Under each motor of a four-rotor aircraft, two upright webs cross and tie the frame's plates together. This is the one along the arm. Measure from the motor's axis, midway between the plates.
- Plates: 21 mm apart, 3 mm thick. The upper one has slots 4.15 × 3.3 mm, 8 mm to each side of the axis.
- On the upper plate lies a loose 3 mm disc with the same slots. This web has to place it for gluing, without touching the motor on top of it.
- The lower plate can be slotted to suit, but has 6.5 mm holes at (±5.66, ±5.66) mm in plan. Screws and a driver pass straight up through them.
- The other web: 3 mm thick, 21 mm high, slit from below to mid-height.
- Thrust: 13 N upward.
- Room: 13 mm round the axis.
- 1,000 a year, for dry use.

I start with the lower plate, where there is little wood to spare. Tabs 8 mm out, as in the upper plate, would leave 0.8 mm between their slots and the driver holes. One foot, 5 mm long and on the axis, leaves 1.8 mm.

The two upper tabs rise 5.5 mm: 3 mm through the plate and 2.5 mm into the disc. They place the disc and end 0.5 mm below the motor.

The web is 3 mm plywood, 25 mm long and laser cut. A 3.3 mm slit from the top to just past mid-height takes the other web, and its mouth is chamfered like the tips of the tabs. The web's face stays 0.9 mm clear of the driver's path. Two 6.5 mm holes save a little mass and leave at least 2.1 mm of wood beside them. Thrust pulls on the web. Even all 13 N would put only 0.22 MPa on the glue of the lower edge, which is 20 × 3 mm beside the foot, 0.37 MPa on that of the upper edge, where the slots and the slit's mouth leave 11.8 × 3 mm, and 0.5 MPa on the 8.7 × 3 mm of wood left at the holes.

The model, in CadQuery:

```python
"""Motor web. Stands along the arm; its upper tabs pass the top plate, and place the doubler, the disc on that plate.

Drawn lying flat: x runs along the arm, y is up from midway between the plates, and the motor's axis is at x = 0, z = 1.5.
"""

import cadquery as cq

PLY = 3
SLOT_PLAY = 0.3
TAB_LEAD_IN = 0.8
WALL_H = 21
WEB_L, WEB_HOLE_D, WEB_HOLE_AT = 25, 6.5, 7
WEB_TABS = [(-8, 4), (8, 4)]
WEB_FOOT, DOUBLER_PILOT = 5, 2.5  # a web's one tab in the floor, and how far its upper tabs rise into the doubler
slot_side = 1
rise = PLY + DOUBLER_PILOT
foot = WEB_FOOT

strip = cq.Workplane("XY").rect(WEB_L, WALL_H).extrude(PLY)
for middle, length in WEB_TABS:
    tab_h = WALL_H / 2 + rise
    strip = strip.union(cq.Workplane("XY").center(middle, tab_h / 2).rect(length, tab_h).extrude(PLY))

foot_h = WALL_H / 2 + PLY
strip = strip.union(cq.Workplane("XY").center(0, -foot_h / 2).rect(foot, foot_h).extrude(PLY))

strip = strip.cut(
    cq.Workplane("XY")
    .center(0, slot_side * WALL_H / 2)
    .rect(PLY + SLOT_PLAY, WALL_H + SLOT_PLAY)
    .extrude(PLY)
)


def is_tip(edge):
    return abs(edge.Center().y) > WALL_H / 2 + TAB_LEAD_IN


def is_mouth(edge):
    c = edge.Center()
    return abs(c.x) < PLY and abs(c.y - slot_side * WALL_H / 2) < 0.01


strip = strip.edges("|Z").filter(lambda e: is_tip(e) or is_mouth(e)).chamfer(TAB_LEAD_IN)

result = (
    strip.faces(">Z")
    .workplane(origin=(0, 0, 0))
    .pushPoints([(-WEB_HOLE_AT, 0), (WEB_HOLE_AT, 0)])
    .hole(WEB_HOLE_D)
)
```
